Background: on one side of a prosthetic hand a spur pair runs in grease, with a glove stretched over it. It needs a lid that also carries the free end of the pinion's shaft. The datum is the large gear's axis on the mounting face. Places are (x, z); seen from the cover's side, x runs to the left and z up.

Requirements:
- Large gear: 30.35 mm across, up to 3.65 mm above the face.
- Pinion: 6.15 mm across, axis at (-17.25, 0). Its shaft ends in a 3 mm journal from 3.7 to 6.8 mm above the face, in a flanged ball bearing 3 × 8 × 3 with a 9.2 × 0.6 mm flange.
- Bearing load: 125 N across the shaft when the overload clutch slips.
- Threads in the face: M2 at (17.8, 4.5), (-28.3, 8) and (-15, -14.5).
- Pins standing out of the face: 2.5 mm at (14.5, 11.2) and (-27.95, -8.5). The second carries a release lever and needs its end held.
- As low as possible under the glove.
- 600 a year.

What matters here is where the bearing sits, because it sets the mesh of the gears. I mill the cover from 6061-T6 and cut the room, the bearing seat and both pin holes in one set-up. The two pins then place it; the three screws only hold it down.

The room has a radius of 15.5 mm, which clears the gear by 0.3 mm, and is 3.8 mm deep. The back over it is 1.1 mm thick and the rim 1.2 mm, since they carry only the glove and up to 35 N of the bearing's load, on its way to the far pin; the rest goes through solid metal to the nearer one. That keeps most of the cover at 4.9 mm high.

Only the bearing needs more. A 12 mm boss rises 2.7 mm further and gives it a full seat with 2 mm of wall. The bearing goes in from the inside, with its flange in a recess, so it can't work outwards into the glove. A boss of 2 mm with the seat right through it would be lower, but leaves the turning end of the shaft 0.1 mm under the glove, which a light press brings down onto it. So the seat stops 7 mm above the face, 0.2 mm clear of the shaft, under an end wall of 0.6 mm. It is milled with a flat floor, as a drill's point would break through that wall.

Small round ears carry screws and pins, and the outline runs smoothly from one to the next.

The part in CadQuery (millimetres):

```python
"""Gear cover, drawn where it sits in the hand: the large gear's axis is at x = 10, z = 48.5, the mounting face at y = 22, and the cover rises towards +y.

PINION_AT is the large gear's axis, MOTOR_AT the axis of the pinion and its bearing.
"""

import math
import cadquery as cq


def polar(radius, angle, centre=(0, 0)):
    return centre[0] + radius * math.cos(math.radians(angle)), centre[1] + radius * math.sin(math.radians(angle))


def heading(a, b):
    return math.degrees(math.atan2(b[1] - a[1], b[0] - a[0]))


CLEAR = {2: 2.2, 3: 3.4, 4: 4.5}  # ISO 273 clearance holes
PIN_GRIP = 0.02  # interference of pressed pins, and the play of their free ends
SEAT = 0.005  # interference of a ball bearing in its seat
OUTPUT_PINION, WHEEL = (0.5, 10, 0.15), (0.5, 59, -0.15)


def centres(a, b):
    return a[0] * (a[1] + b[1]) / 2


PINION_AT = (10, 48.5)
MOTOR_AT = polar(centres(OUTPUT_PINION, WHEEL), 180, PINION_AT)
LARGE_BEARING = (4, 8, 3, 9.2)  # bore, outside, width, flange of the shaft's other bearing; the cover's has a bore of 3 and takes the same seat
BEARING_FLANGE_T = 0.6
LARGE_SEAT_D = LARGE_BEARING[1] - SEAT
LARGE_RECESS_D = LARGE_BEARING[3] + 0.4
PAWL_REACH, PAWL_ARM = 10.7, 8.5  # from the pinion's axis to the release lever's pin, towards -x and -z
PAWL_AT = (MOTOR_AT[0] - PAWL_REACH, MOTOR_AT[1] - PAWL_ARM)
PLATE_BACK_Y = 22
COVER_ROOM_Y, COVER_BACK_Y, COVER_BOSS_D, COVER_BOSS_Y = 25.8, 26.9, 12, 29.6
COVER_SEAT_Y = 29  # the bearing seat's floor, 0.2 clear of the shaft's end; the boss closes over it
COVER_SCREWS = [(27.8, 53), (-18.3, 56.5), (-5, 34)]
COVER_DOWELS = [(24.5, 59.7), PAWL_AT]
COVER_DOWEL_D = 2.5
COVER_EAR, COVER_R, COVER_ROOM_R = 2.6, 16.7, 15.5
COVER_CIRCLES = [(*PINION_AT, COVER_R), (*COVER_SCREWS[0], COVER_EAR), (*COVER_DOWELS[0], COVER_EAR), (*PINION_AT, COVER_R),
                 (*COVER_SCREWS[1], COVER_EAR), (*COVER_DOWELS[1], COVER_EAR), (*COVER_SCREWS[2], COVER_EAR)]
COVER_PINION_ROOM_R = 5.2


def across(y):
    """The workplane at station y; a sketch on it has the hand's x and z, and its normal points to -y."""
    return cq.Workplane("XZ", origin=(0, y, 0))


def belted(plane, circles):
    """The outline that runs anticlockwise round circles (x, y, radius), drawn on the workplane."""
    normals = [heading(a, b) - math.degrees(math.acos((a[2] - b[2]) / math.dist(a[:2], b[:2]))) for a, b in zip(circles, circles[1:] + circles[:1])]
    arcs = []
    for (x, y, radius), coming, going in zip(circles, normals[-1:] + normals, normals):
        turn = (going - coming) % 360
        arcs.append([polar(radius, coming + turn * part, (x, y)) for part in (0, 0.5, 1)])
    start, middle, end = arcs[0]
    outline = plane.moveTo(*start).threePointArc(middle, end)
    for start, middle, end in arcs[1:]:
        outline = outline.lineTo(*start).threePointArc(middle, end)
    return outline.close()


cover = belted(across(PLATE_BACK_Y), COVER_CIRCLES).extrude(PLATE_BACK_Y - COVER_BACK_Y)
cover = cover.union(across(COVER_BOSS_Y).moveTo(*MOTOR_AT).circle(COVER_BOSS_D / 2).extrude(COVER_BOSS_Y - COVER_BACK_Y))

for at, radius in ((PINION_AT, COVER_ROOM_R), (MOTOR_AT, COVER_PINION_ROOM_R)):
    cover = cover.cut(across(COVER_ROOM_Y).moveTo(*at).circle(radius).extrude(COVER_ROOM_Y - PLATE_BACK_Y))

for diameter, end in ((LARGE_RECESS_D, COVER_ROOM_Y + BEARING_FLANGE_T), (LARGE_SEAT_D, COVER_SEAT_Y)):  # milled flat: a drill's point would pierce the end wall
    cover = cover.cut(across(end).moveTo(*MOTOR_AT).circle(diameter / 2).extrude(end - COVER_ROOM_Y))

for diameter, points in ((CLEAR[2], COVER_SCREWS), (COVER_DOWEL_D + PIN_GRIP, COVER_DOWELS)):
    cover = cover.cut(across(COVER_BOSS_Y).pushPoints(points).circle(diameter / 2).extrude(COVER_BOSS_Y - PLATE_BACK_Y))

result = cover
```
